Design the rod that carries an air cylinder's force out to a press tool. All positions are from its inner end, with the piston retracted.

- Inner end: sits in a 32 mm socket 47.8 deep, held by an M16 screw engaging 30. O-ring 28 × 2.5 seals the socket.
- Bush 32.05 and a lip seal with wiper, ending at 143.2. Only smooth rod may run in them over the 40 mm stroke outward.
- Outer end: M27x2 thread, 54 long, its shoulder at 163.2. A thin nut runs up to the shoulder.
- A 27 mm spanner must hold the rod while the tool is screwed on.
- Force at proof pressure: 18.4 kN push, 17.2 kN pull.
- Unoiled air, workshop dust, ten cycles a minute.
- 12,000 a year.

The seal and bush need a hard, smooth surface, and that can be bought: C45 cylinder bar, chromed and ground to 32 f7. I leave the running face alone and machine only the ends.

Smooth bar continues to 147.2, 4 beyond the wiper when retracted. Between there and the shoulder the rod drops to 31, with four flats 27 across and 13 long for the spanner. The seal therefore never meets an edge.

The thread relief, 24 across, sees 18,400 / 452 = 41 MPa. The tapped end sees 18,400 / 415 = 44 MPa at its O-ring groove, plus the screw's preload, so strength is not the issue. The thread sets the size.

At the inner end, M16 is tapped 38 deep in a hole drilled to 44, so the screw clamps before it runs out of thread. The O-ring groove is 28 across, leaving 2 in the socket for a 2.5 cord: 20 per cent squeeze. A chamfer leads the rod in.

The part in CadQuery (millimetres):

```python
"""Piston rod."""

import cadquery as cq

STROKE = 40
ROD = 32
TRAVEL = STROKE + 0.4  # from stop to stop, as the stroke is sold +1/0
BARREL_L = 68 + STROKE
LEAD_L = 2  # lead-ins on the rod and in its socket
COVER_T = 46
SPIGOT_L = 10
PISTON_W = BARREL_L - 2 * SPIGOT_L - TRAVEL
ROD_SEAT = 22
SCREW_M = 16
SCREW_PITCH = 2
ROD_D, ROD_OUT = ROD - 0.04, 119  # chromed bar, f7
ROD_L = BARREL_L - SPIGOT_L - PISTON_W / 2 - ROD_SEAT + COVER_T + ROD_OUT
ROD_M = 27
SHOULDER = ROD_L - 54
RELIEF_D, RELIEF_W = 24, 4.15
FLATS, FLATS_D, FLATS_L, FLATS_NECK, FLATS_R = 27, 31, 13, 14, 2
ROD_GLAND_D, ROD_GLAND_W, ROD_GLAND_Z = 28, 3.15, 4
ROD_TAPPED, ROD_DRILLED = 38, 44


def turned(*outline):
    """A solid of revolution about z, from the corners (diameter, z) of its section."""
    return (
        cq.Workplane("XZ")
        .polyline([(d / 2, z) for d, z in outline])
        .close()
        .revolve(360, (0, 0, 0), (0, 1, 0))
    )


def ring(inner, outer, z, width):
    return cq.Workplane("XY", origin=(0, 0, z)).circle(outer / 2).circle(inner / 2).extrude(width)


rod = (
    turned((0, 0), (ROD_D - 2, 0), (ROD_D, 1), (ROD_D, SHOULDER - FLATS_NECK - LEAD_L), (FLATS_D, SHOULDER - FLATS_NECK),
           (FLATS_D, SHOULDER - 0.5), (FLATS_D - 1, SHOULDER), (ROD_M, SHOULDER), (ROD_M, ROD_L - 1.5), (RELIEF_D, ROD_L), (0, ROD_L))
    .cut(ring(RELIEF_D, ROD, SHOULDER, RELIEF_W))
    .cut(ring(ROD_GLAND_D, ROD, ROD_GLAND_Z, ROD_GLAND_W))
    .cut(cq.Workplane("XY").circle((SCREW_M - SCREW_PITCH) / 2).extrude(ROD_DRILLED))
    .cut(cq.Workplane("XY").circle(SCREW_M / 2).extrude(ROD_TAPPED))
)

# each flat runs out into the thread relief
flat = (
    cq.Workplane("XY")
    .box(ROD, FLATS, FLATS_L + RELIEF_W / 2, centered=(False, True, False))
    .edges("|Y and <X and <Z")
    .fillet(FLATS_R)
    .translate((FLATS / 2, 0, SHOULDER - FLATS_L))
)
for angle in (0, 90, 180, 270):
    rod = rod.cut(flat.rotate((0, 0, 0), (0, 0, 1), angle))

result = rod
```
